This piece closes the rear end of a truck-mounted skid and carries the back leg of a foam tank. We build 60 skids a year, one piece in each.

Measure from the skid's rear end, its centreline and the deck, which is 102 mm above the truck bed. The side rails' webs are 1,209.5 mm apart inside. Each rail has a 4.76 mm top flange, flush with the deck, and the flanges' edges are 1,129 mm apart. The tank's leg has a flat foot, 480 mm wide, lying on the deck from 24 to 100 mm ahead of the rear end. Two M12 bolts hold it, 200 mm each side of the centreline and 65 mm ahead of the rear end, with nuts put on from below.

The full tank weighs about 450 kg and half of it rests here, so allow 1.1 kN at each bolt. Rain and road dirt reach everything.

The member spans 1.2 m with two loads near its middle, and its top must be flush with the rails' flanges. I fold a channel from 4.76 mm S235, open side down: 127 mm wide, so that the tank's foot lies wholly on it, and 45 mm deep. The open side leaves room for the nuts.

At each end the top is cut back to the flange's edge, 12.5 mm deep, which removes the whole fold. The two flat legs then run on under the flange to the web, where they are welded. The laser cuts these copes and the two 13.5 mm bolt holes in the flat blank, so the piece locates itself between the rails.

Each bolt load acts about 405 mm from the web: 1.1 kN x 0.405 m = 445 Nm. Over about 5,000 mm³ at a bolt hole, that gives 90 MPa, against 235 MPa at yield.

The model, in FreeCAD:

```python
"""Rear member, drawn upside down: z = 0 is the deck, and z points down.

The origin is on the skid's centreline, 63.5 mm ahead of its rear end; x runs across the skid, and y to the rear.
"""

from math import radians, sqrt, tan
import FreeCAD as App
import Part
from FreeCAD import Vector

T5 = 4.76
BEND_R = T5
M12_HOLE = 13.5
SKID_L, SKID_W, DECK, FLANGE = 2210, 1219, 102, 45
COPE = 2 * T5 + 3  # clears a fold
FORK_TOP = DECK - T5
END_W = 127
POST = 50.8
STAND_H = 415
BEAM_Z = STAND_H - POST / 2
FOAM_D = 711
FOAM_X = 1870
PIPE_X = 1435
DIP_TILT = 10
FOAM_Z = BEAM_Z + (FOAM_X - PIPE_X) * tan(radians(DIP_TILT))
LEG_H = 102
LEG_BOLT = 35
LEG_Y = 200
BLOCK_T = 25.4
SIDES = (-1, 1)


def leg_reach(foot):
    """How far from the foam tank's axis a leg that stands at this height meets the shell."""
    return sqrt((FOAM_D / 2) ** 2 - (FOAM_Z - foot - LEG_H) ** 2)


LEG_X = (FOAM_X - leg_reach(FORK_TOP + BLOCK_T), FOAM_X + leg_reach(DECK))
LEG_HOLES = [(LEG_BOLT, side * LEG_Y) for side in SIDES]
REAR_HOLES = [(y, LEG_X[1] + x - SKID_L + END_W / 2) for x, y in LEG_HOLES]
width = END_W
hole = M12_HOLE
holes = REAR_HOLES

length = SKID_W - 2 * T5


def rounded_block(block_w, z, radius):
    """A block from z up to the flanges' edge, with its two long edges at z rounded."""
    block = Part.makeBox(length, block_w, FLANGE - z, Vector(-length / 2, -block_w / 2, z))
    edges = [
        e for e in block.Edges
        if e.BoundBox.XLength > length / 2 and e.CenterOfMass.z < (z + FLANGE) / 2
    ]
    return block.makeFillet(radius, edges)


inside = rounded_block(width - 2 * T5, T5, BEND_R)
copes = [
    Part.makeBox(2 * FLANGE, width, COPE, Vector(side * SKID_W / 2 - FLANGE, -width / 2, 0))
    for side in SIDES
]
bolts = [Part.makeCylinder(hole / 2, T5, Vector(x, y, 0)) for x, y in holes]

result = rounded_block(width, 0, BEND_R + T5).cut(inside)
for tool in copes + bolts:
    result = result.cut(tool)
result = result.removeSplitter()
Part.show(result)
```
